On a tracked robot, lift arms, guide links and a lift cylinder hang in a fork on each side of the hull. This part is the outer wall of the left fork; the hull side is the inner wall.

Positions are (y forward, z above ground), in mm.
- Pins: arm 40 mm at (−90, 1430); link 40 mm at (−90, 1730); cylinder 30 mm at (40, 660).
- Each pin is locked by a plate on the outer face with two M10 bolts 56 apart. The bolt line lies 29.4 below the 40 mm pins' axes and 24.4 behind the 30 mm pin's.
- A rear wall meets it at y = −278 from z = 350 to 1150, then leans forward by 7° up to 1795.
- Two ribs from the hull side meet it at z = 540 and 1000, from y = −278 to −68.
- A stop button at (−195, 1040) needs a 40 mm opening and two M6 threads 66 apart, one above the other.
- The cylinder pushes with 56 kN, shared by both walls.
- A moving belt runs 29 mm outside this wall's inner face, beside its front edge near z = 600.
- Outdoor, wet. 30 a year.

The wall takes half the cylinder's force, 28 kN. In 10 mm of S355 that is 28,000/(30 × 10) = 93 MPa on the lower seat and 70 MPa on a 40 mm one. Ten millimetres also gives the M10 bolts a full thread without nuts, and leaves 19 mm to the belt.

The shape is a column about 230 mm wide at the arm pin. Its back edge follows the rear wall, so one long weld joins them. The cylinder pin lies ahead of the column, so the plate swells forward to y = 100 there and keeps 45 mm of metal in front of the hole. Large radii lead the swelling back into the column, because sharp inner corners would start cracks under repeated lifting.

I laser cut the outline and openings and tap the threads. The three pin seats are cut 4 mm under size and line-bored together with the hull side's after welding, since weld shrinkage would otherwise put them out of line.

The part in build123d (millimetres):

```python
"""Left tower cheek, drawn flat: x is the brief's y, y is the brief's z, and z = 0 is the outer face."""

import math
from build123d import *

SIDES = (-1, 1)
CUT = Mode.SUBTRACT
CHEEK_T = 10
PIVOT_D = 40
RAM_PIN_D = 30
SLOT_DEPTH = 6
SLOT_PLAY = 0.8
KEEPER_W = 30
KEEPER_PITCH = 56
HULL_T = 12
HULL_BEND = 36
REAR_Y, REAR_BOTTOM, REAR_KNEE, TOWER_TOP, LEAN = -290, 350, 1150, 1795, 7
ARM_PIVOT = (-90, 1430)
LINK_RISE = 300
LIFT_BASE = (40, 660)
HEADER_Y = -110
STUB_D = 48.3
STUB_Z = 612
TOWER_STOP = (-195, 1040)  # the stop button's centre
STOP_WAY_D = 40
STOP_SCREWS = 66


def polar(r, angle, origin=(0, 0)):
    return (origin[0] + r * math.cos(math.radians(angle)), origin[1] + r * math.sin(math.radians(angle)))


def carried(point, origin, angle=0):
    """Where a point of a link lies when the link stands at origin and is turned by angle."""
    return polar(point[1], angle + 90, polar(point[0], angle, origin))


def on_circle(r, count, start=0, origin=(0, 0)):
    return [polar(r, start + 360 * k / count, origin) for k in range(count)]


def rounded_path(corners, closed):
    """Lines and arcs through corners (x, y) or (x, y, radius)."""
    points, runs = [Vector(c[0], c[1]) for c in corners], []
    for k, (p, corner) in enumerate(zip(points, corners)):
        if len(corner) < 3 or not corner[2] or (not closed and k in (0, len(points) - 1)):
            runs.append((p, None, p))
            continue
        back, on = (points[k - 1] - p).normalized(), (points[(k + 1) % len(points)] - p).normalized()
        half = math.radians(back.get_angle(on)) / 2
        leg, rise = corner[2] / math.tan(half), corner[2] / math.sin(half) - corner[2]
        runs.append((p + back * leg, p + (back + on).normalized() * rise, p + on * leg))
    edges = []
    for k, (start, middle, end) in enumerate(runs):
        if middle is not None:
            edges.append(Edge.make_three_point_arc(start, middle, end))
        following = runs[(k + 1) % len(runs)][0]
        if (closed or k < len(runs) - 1) and (following - end).length > 1e-6:
            edges.append(Edge.make_line(end, following))
    return Wire(edges)


def facing_up(wire):
    face = Face(wire)
    return face if face.normal_at().Z > 0 else -face


def outline(corners):
    return facing_up(rounded_path(corners, True))


def shifted(corners, by):
    """The open line of corners moved to its left; its arcs keep their centres."""
    points = [Vector(c[0], c[1]) for c in corners]
    ways = [(b - a).normalized() for a, b in zip(points, points[1:])]
    moved = []
    for p, corner, before, after in zip(points, corners, [ways[0], *ways], [*ways, ways[-1]]):
        q = p + Vector(-before.Y - after.Y, before.X + after.X) * (by / (1 + before.dot(after)))
        moved.append((q.X, q.Y, corner[2] - by * math.copysign(1, before.cross(after).Z)) if len(corner) > 2 else (q.X, q.Y))
    return moved


def holes(points, d):
    """Round holes in the open sketch."""
    with Locations(*points):
        Circle(d / 2, mode=CUT)


def keeper_offset(d):
    return d / 2 - SLOT_DEPTH + KEEPER_W / 2 + SLOT_PLAY / 2


def keeper_screws(centre, d, angle):
    return [carried((keeper_offset(d), s * KEEPER_PITCH / 2), centre, angle) for s in SIDES]


def pin_seats(pins, keepers=True):
    """Line-bored holes for pins (centre, diameter, keeper's side) in the open sketch, with the keepers' M10 threads."""
    for centre, d, angle in pins:
        holes([centre], d)
        if keepers:
            holes(keeper_screws(centre, d, angle), 10)


def up_lean(s, ahead=0):
    return carried((s, -ahead), (REAR_Y, REAR_KNEE), 90 - LEAN)


LINK_PIVOT = (ARM_PIVOT[0], ARM_PIVOT[1] + LINK_RISE)
TOWER_PINS = [(ARM_PIVOT, PIVOT_D, 270), (LINK_PIVOT, PIVOT_D, 270), (LIFT_BASE, RAM_PIN_D, 180)]
LEAN_L = (TOWER_TOP - REAR_KNEE) / math.cos(math.radians(LEAN))
REAR_LINE = [up_lean(LEAN_L), (REAR_Y, REAR_KNEE, HULL_BEND + HULL_T), (REAR_Y, REAR_BOTTOM)]
TOWER_BACK = shifted(REAR_LINE, HULL_T)


def stop_screws(origin=(0, 0)):
    return on_circle(STOP_SCREWS / 2, 2, 90, origin)


side = -1

with BuildPart() as cheek:
    with BuildSketch():
        add(outline([*TOWER_BACK, (-60, REAR_BOTTOM, 30), (-20, 560, 80), (100, 605, 45), (100, 715, 45), (-15, 790, 120), (-15, TOWER_BACK[0][1], 60)]))
        pin_seats(TOWER_PINS)
        holes([TOWER_STOP], STOP_WAY_D)
        holes(stop_screws(TOWER_STOP), 6)
        if side > 0:
            holes([(HEADER_Y, STUB_Z)], STUB_D + 3.7)
    extrude(amount=CHEEK_T)

result = cheek.part
```
